If the electronics fail, this small part has to stop a servo's output at the end of its travel, against the full 0.22 N·m. It sits in a radial hole, 0.95 mm wide and 2.1 mm deep, in the side of a brass gear's 7.6 mm hub, with the hole's axis 0.7 mm above the gear's face. The moulded nylon stops reach from 4.05 to 5.0 mm from the gear's axis, start 0.2 mm above the gear's face and are 1.4 mm high; a wall closes the track at 5.0 mm. The stops' ends are flat; when the output has turned 95° either way from the middle, the end it meets lies parallel to the hole's axis and 0.7 mm from it. The servo maker needs 40,000 a year.

The nylon stops are the soft side of this contact, so the pin must meet them with a flat face. A round head would touch along a line. I give it a square head, 1.4 mm across, that reaches 4.75 mm from the gear's axis, or 4.8 mm at its corners, and so stays 0.2 mm off the wall. Its side covers 0.76 × 1.2 mm of each stop, whose round inner edge begins there at 3.99 mm along the pin's axis; 0.22 N·m at 4.4 mm is 50 N, or 55 MPa.

One side of the head lies on the gear's face, so the pin can't turn and the flat stays square to the stop.

The shank is 1 mm thick and 1.9 mm long, knurled and pressed into the hole, with a bevelled tip. At the hub it bends under 50 N × 0.6 mm, about 300 MPa, so it is boron bolt steel, hardened to 35 HRC. A headed pin is the natural form at 40,000 a year, and heading makes the square with no milling.

The model, in OpenSCAD:

```openscad
// Stop pin. Its knurled shank is pressed in up to the square head, which lies on the gear's face and so can't turn.
// The head's underside is at z = 0, where it meets the hub 3.8 mm from the gear's axis; +z points away from that axis.

$fn = 96;

LEAD_IN = 0.3;
BREAK = 0.1;
HUB_D = 7.6;
STOP_D = 1;
STOP_L = 1.9;
STOP_HEAD = 1.4;
STOP_REACH = 4.75;
eps = 0.01;

module shank() {
    rotate_extrude()
        polygon([
            [0, -STOP_L],
            [STOP_D / 2 - BREAK, -STOP_L],
            [STOP_D / 2, -STOP_L + LEAD_IN],
            [STOP_D / 2, eps],
            [0, eps]
        ]);
}

module head() {
    height = STOP_REACH - HUB_D / 2;
    translate([-STOP_HEAD / 2, -STOP_HEAD / 2, 0])
        cube([STOP_HEAD, STOP_HEAD, height]);
}

union() {
    shank();
    head();
}
```
